Inside a welded box boom, this part keeps the section square where a hanging robot arm pulls on it. The box is 190 mm wide and 280 mm high inside, of 10 mm plates with a weld along each corner, and its top goes on last; the part stands 1,360 mm from the slewing axis, just behind the arm's mounting pad, which begins at 1,365 mm. The arm twists the boom with 350 N·m when stretched sideways and up to 800 N·m when its shoulder drive pushes, no lines pass here, and 30 booms a year take one each.

Twist tries to push a box into a lozenge, and a plate across it stops that. This one is laser-cut from 8 mm S235 and fills the section, 190 x 280 mm.

It is welded to both sides and to the bottom. The top closes the box afterwards, so that edge can't be reached. The four corners are cut off by 15 mm to keep clear of the long corner welds.

A frame holds the shape well enough at these loads, so the middle is cut out. The opening is 110 x 190 mm and leaves 40 mm at the sides and 45 mm at top and bottom. Its 40 mm corner radii keep the frame strong where it bends most. The cut-out saves 1.2 kg near the boom's end, where mass costs most in slewing.

CAD program (CadQuery, mm):

```python
"""Tip diaphragm."""

import cadquery as cq

PLATE_T = 10
BOOM_H = 300
TIP_HALF = 105
DIAPHRAGM_T = 8

half = TIP_HALF

w, h, clip = half - PLATE_T, BOOM_H / 2 - PLATE_T, 15

plate = (
    cq.Workplane("XY")
    .box(2 * w, 2 * h, DIAPHRAGM_T, centered=(True, True, False))
    .edges("|Z")
    .chamfer(clip)
)
window = (
    cq.Workplane("XY")
    .box(2 * w - 80, 2 * h - 90, DIAPHRAGM_T, centered=(True, True, False))
    .edges("|Z")
    .fillet(40)
)

result = plate.cut(window)
```
